X-rays leave a small source in a radiotherapy head in all directions. This part stops those that go sideways and forwards, from level to 10° upward.

Datum: the vertical beam axis and the flat top of the shield below. The source is on the axis, 20 mm above that face.

- At least 110 g/cm² to both sides (y) and to the front (+x).
- A magnet stands inside: x −95 to 215, y ±100.
- At the back, a separate plug 166 mm wide closes the gap toward the electron gun.
- M16 bolts at (±150, ±190) pass through into the frame below.
- A lid on top takes M16 bolts at x = −200 and 260, y = ±135.
- Room: x −345 to 425, y ±330, 110 high.
- The head turns through a full circle.
- 100 a year.

The room allows more than 150 mm of wall on the open sides, so plain steel is dense enough. It also carries its own bolts and threads, which lead wouldn't. The shield is thermally cut from 100 mm S235 plate; its bolt holes are drilled in a jig.

The outline is 720 × 520 mm. The well clears the magnet by 4 to 5 mm. That leaves 156 mm of steel at the sides, 156 × 0.785 = 122 g/cm², and 170 mm in front, 133 g/cm². A 170 mm slot at the back takes the plug with 2 mm each side.

The corners are rounded at 140 mm. Rays toward them have the longest way through, so this sheds 13 kg without thinning the weakest path. The piece still weighs about 200 kg and has to be lowered in by crane.

The part in OpenSCAD (millimetres):

```openscad
// Upper head shield. The top of the shield below, the brief's datum, lies at z = 980 here, and the source at z = 1000.

$fn = 96;

// M16 screws
SCREW_D = 16;
PITCH = 2;
CLEARANCE = 17.5;

HEAD_PLATE_Z = [855, 880];
CHAMBER_THICK = 16;
POLE_Y = [CHAMBER_THICK / 2, 60];
YOKE_THICK = 40;
YOKE_X = [-55, 175];
SHIELD_THICK = 100;
SHIELD_Z = HEAD_PLATE_Z[1] + SHIELD_THICK;
YOKE_FOOT = [40, 30];
HEAD_SHIELD = [[-330, 390], both(260)];
HEAD_SHIELD_CORNER = 140;
MAGNET_WELL = POLE_Y[1] + YOKE_THICK + 4;
SHIELD_GAP = 85;

// Each seat lies under a head; grip is what the screw clamps.
SHIELD_LID_BOLTS = grid([-200, 260], both(135), SHIELD_Z + 2 * SHIELD_THICK);
SHIELD_LID_BOLT_LENGTH = 120;
SHIELD_LID_BOLT_GRIP = SHIELD_THICK;
HEAD_SHIELD_BOLTS = grid(both(150), both(190), SHIELD_Z + SHIELD_THICK);
HEAD_SHIELD_BOLT_GRIP = 2 * SHIELD_THICK;

function both(half) = [-half, half];

function size(limits) = limits[1] - limits[0];

// Every point that these coordinates give, at one height.
function grid(xs, ys, z) = [for (x = xs, y = ys) [x, y, z]];

// A rectangle between two pairs of limits.
module span(xs, ys, radius = 0) {
    if (radius > 0)
        offset(r = radius)
            translate([xs[0] + radius, ys[0] + radius])
                square([size(xs) - 2 * radius, size(ys) - 2 * radius]);
    else
        translate([xs[0], ys[0]])
            square([size(xs), size(ys)]);
}

// A cylinder along z between two limits.
module rod(d, zs) {
    translate([0, 0, zs[0]])
        cylinder(d = d, h = size(zs));
}

// Clearance holes for these screws.
module clear(seats, grip) {
    for (seat = seats)
        translate(seat)
            rod(CLEARANCE, [-grip - 1, 1]);
}

// Tapped holes for these screws: blind, two pitches past the tip.
module tap(seats, length, grip) {
    for (seat = seats)
        translate(seat)
            rod(SCREW_D, [-length - 2 * PITCH, -grip + 1]);
}

module shield() {
    difference() {
        translate([0, 0, SHIELD_Z])
            linear_extrude(height = SHIELD_THICK)
                difference() {
                    span(HEAD_SHIELD[0], HEAD_SHIELD[1], HEAD_SHIELD_CORNER, $fn = 360);
                    span([YOKE_X[0] - YOKE_FOOT[0] - 5, YOKE_X[1] + YOKE_FOOT[0] + 5], both(MAGNET_WELL), 5);
                    span([-500, 0], both(SHIELD_GAP));
                }
        clear(HEAD_SHIELD_BOLTS, HEAD_SHIELD_BOLT_GRIP);
        tap(SHIELD_LID_BOLTS, SHIELD_LID_BOLT_LENGTH, SHIELD_LID_BOLT_GRIP);
    }
}

shield();
```
